Inside a finger knob, this part passes torque to a hollow screw and lets the knob slip once the joint is tight.

Zero is the screw's rear end face; plus is rearwards.
- Screw: 2.5 mm seat from −4.6 to 0, with a straight knurl whose crests reach 2.75 mm.
- Capillary: 0.794 mm, sliding through.
- Knob bore: 4.45 mm from −4.6 to −1.7, widening to 8.57 mm at +2.4, then 8.7 mm at +10.1. Its rear end needs a bearing.
- Four lugs in the knob, crests at a radius of 3.77 mm at +1.2, widening to 3.84 mm at +8.6. Each has a 55° ramp for tightening and a square face for undoing.
- Slip: 170 to 230 N mm at a friction of 0.12 to 0.3. Undoing: 250 N mm.
- 5 to 90 °C; 100 connections.
- Moulds without slides; 20,000 a year.

Slip must depend on a spring more than on friction, so the part is a slotted drum with two curved arms. Each spans 88° and is 8.5 mm wide, thickening from 0.65 mm at the tip to 1.4 mm at the root to spread the bending. A tooth on each reaches a radius of 4.25 mm and overlaps the lugs by 0.4 mm; the 1 mm slot leaves room for that lift. The arms trail, so the drive helps to curl them in.

The slip is estimated at 185 to 215 N mm and the strain at 2%. Both need a click test, as does undoing.

The hub's 2.49 mm bore is pressed over the knurl, whose crests sink in 0.13 mm a side. Gussets tie hub to drum. Four rear pads, 8.6 mm across, carry the knob with 0.1 mm of play.

PEEK is springy and bears the oven. Slots and teeth lie along the draw, and sloped tooth fronts slide past the lugs at assembly.

CAD program (CadQuery, mm):

```python
"""Spring rotor. A slotted drum whose two spring arms set the click torque.

z = 0 is the hub's front face, and +z is rearwards; the screw's rear end face, the brief's zero, is at z = 4.4.
"""

import cadquery as cq
from math import asin, cos, degrees, radians, sin, tan

DRAFT = 0.5
SLOPE = tan(radians(DRAFT))
TIP_OUT = 6.5
SHOULDER = 7.3
SCREW_L = 15.6
KNURL_D = 2.5
EDGE = 0.15
KNOB_D = 10.8
PLAY = 0.1  # the knob's, on the diameter: its nose runs on the screw's shank, its rear end on the rotor's pads
END_PLAY, HUB_PLAY = 0.1, 0.2  # at the screw's shoulder and at the rotor's hub
SEAT_FROM = 3.6
CHAMBER_R = 4.35
LUG_R = 3.85
RAMP, LAND, CREST_R, OVERLAP = 55, 0.5, 0.1, 0.4
TOOTH_R, TOOTH_AT, TOOTH_LEAD = LUG_R + OVERLAP, -40, 1.4
ARMS, ARM_R, ARM_L, SLOT_W, SLOT_L = 2, 3.75, 8.5, 1, 9.2
ARM_SPAN, ARM_TIP, ARM_MIDDLE, ARM_ROOT = 88, 0.65, 1.15, 1.4  # degrees from the tooth, and three thicknesses
ROTOR_L, HUB_D, GUIDE_BORE = 14.4, 4.2, 1
HUB_BORE = KNURL_D - 0.01  # pressed on; the knurl's crests sink into it and carry the torque
SPOKE_TO, GUSSET_SPAN, GUSSET_FROM = 158, 54, 3  # each gusset starts clear of its slot's end
PAD_L, PAD_SPAN = 1, 20  # the gate lies between two pads, clear of the knob
ARM_FROM = ROTOR_L - ARM_L
KNOB_AT = TIP_OUT + SHOULDER + END_PLAY
ROTOR_AT = KNOB_AT + SEAT_FROM + HUB_PLAY
HUB_DEPTH = TIP_OUT + SCREW_L - ROTOR_AT


def half_section(*points):
    """A half section through the axis, from (diameter, z) corners."""
    return cq.Workplane("XZ").polyline([(d / 2, z) for d, z in points]).close()


def polar(r, angle):
    return r * cos(radians(angle)), r * sin(radians(angle))


def turn(body, angle):
    return body.rotate((0, 0, 0), (0, 0, 1), angle)


def cam_tooth(crest, foot, land):
    """A ratchet tooth on the x axis: a ramp, a rounded crest and a square face."""
    run = (crest - foot) / tan(radians(RAMP))
    corners = [(foot, -land), (crest, -land), (crest, 0), (foot, run), (foot, -land)]
    return (
        cq.Sketch()
        .polygon(corners)
        .vertices(cq.selectors.NearestToPointSelector((crest, 0, 0)))
        .fillet(CREST_R)
        .reset()
    )


def arm_slot():
    """The slot that frees an arm whose tooth lies on the x axis: round from its root, and out past its tip."""
    root, middle, tip = (ARM_R - SLOPE * ARM_L - SLOT_W / 2 - wall for wall in (ARM_ROOT, ARM_MIDDLE, ARM_TIP))
    past_tip = -LAND - SLOT_W / 2
    corner = polar(tip, degrees(asin(past_tip / tip)))
    return (
        cq.Workplane("XY", origin=(0, 0, ROTOR_L - SLOT_L))
        .moveTo(*polar(root, ARM_SPAN))
        .threePointArc(polar(middle, ARM_SPAN / 2), corner)
        .lineTo(CHAMBER_R, past_tip)
        .offset2D(SLOT_W / 2)
        .extrude(SLOT_L, taper=-DRAFT)
        .edges("<Z")
        .fillet(SLOT_W / 4)
    )


front_r = TOOTH_R - TOOTH_LEAD * tan(radians(30))
arm_angles = [TOOTH_AT + k * 360 / ARMS for k in range(ARMS)]

# Hub and drum, bored for the screw and the capillary
rotor = half_section(
    (HUB_BORE, EDGE), (HUB_BORE + 2 * EDGE, 0), (HUB_D - 2 * SLOPE * ARM_FROM, 0), (HUB_D, ARM_FROM),
    (2 * (ARM_R - SLOPE * ARM_L), ARM_FROM), (2 * ARM_R, ROTOR_L),
    (GUIDE_BORE + 2 * SLOPE * (ROTOR_L - HUB_DEPTH), ROTOR_L), (GUIDE_BORE, HUB_DEPTH), (HUB_BORE, HUB_DEPTH),
).revolve(360, (0, 0), (0, 1))

# Teeth, with a lead-in that slides them past the lugs as the rotor goes in
tooth = (
    cq.Workplane("XY", origin=(0, 0, ARM_FROM))
    .placeSketch(cam_tooth(TOOTH_R - SLOPE * ARM_L, ARM_R - ARM_TIP / 2, LAND + PLAY))
    .extrude(ARM_L, taper=-DRAFT)
)
for angle in arm_angles:
    rotor = rotor.union(turn(tooth, angle))
lead_in = half_section(
    (2 * front_r, ARM_FROM), (2 * TOOTH_R, ARM_FROM + TOOTH_LEAD), (KNOB_D, ARM_FROM + TOOTH_LEAD), (KNOB_D, ARM_FROM)
).revolve(360, (0, 0), (0, 1))
rotor = rotor.cut(lead_in)

# Between the arms: in front a gusset to the hub, at the rear two pads on which the knob runs
inner_d, pad_d = HUB_D - 2 * EDGE, 2 * CHAMBER_R - PLAY
gusset = half_section(
    (inner_d, GUSSET_FROM), (2 * front_r, ARM_FROM), (inner_d, ARM_FROM)
).revolve(GUSSET_SPAN, (0, 0), (0, 1))
pad = half_section(
    (inner_d, ROTOR_L - PAD_L), (pad_d, ROTOR_L - PAD_L), (pad_d, ROTOR_L), (inner_d, ROTOR_L)
).revolve(PAD_SPAN, (0, 0), (0, 1))
for angle in arm_angles:
    for body, start in ((gusset, SPOKE_TO - GUSSET_SPAN), (pad, ARM_SPAN), (pad, SPOKE_TO - PAD_SPAN)):
        rotor = rotor.union(turn(body, angle + start))

slot = arm_slot()
for angle in arm_angles:
    rotor = rotor.cut(turn(slot, angle))

result = rotor
```
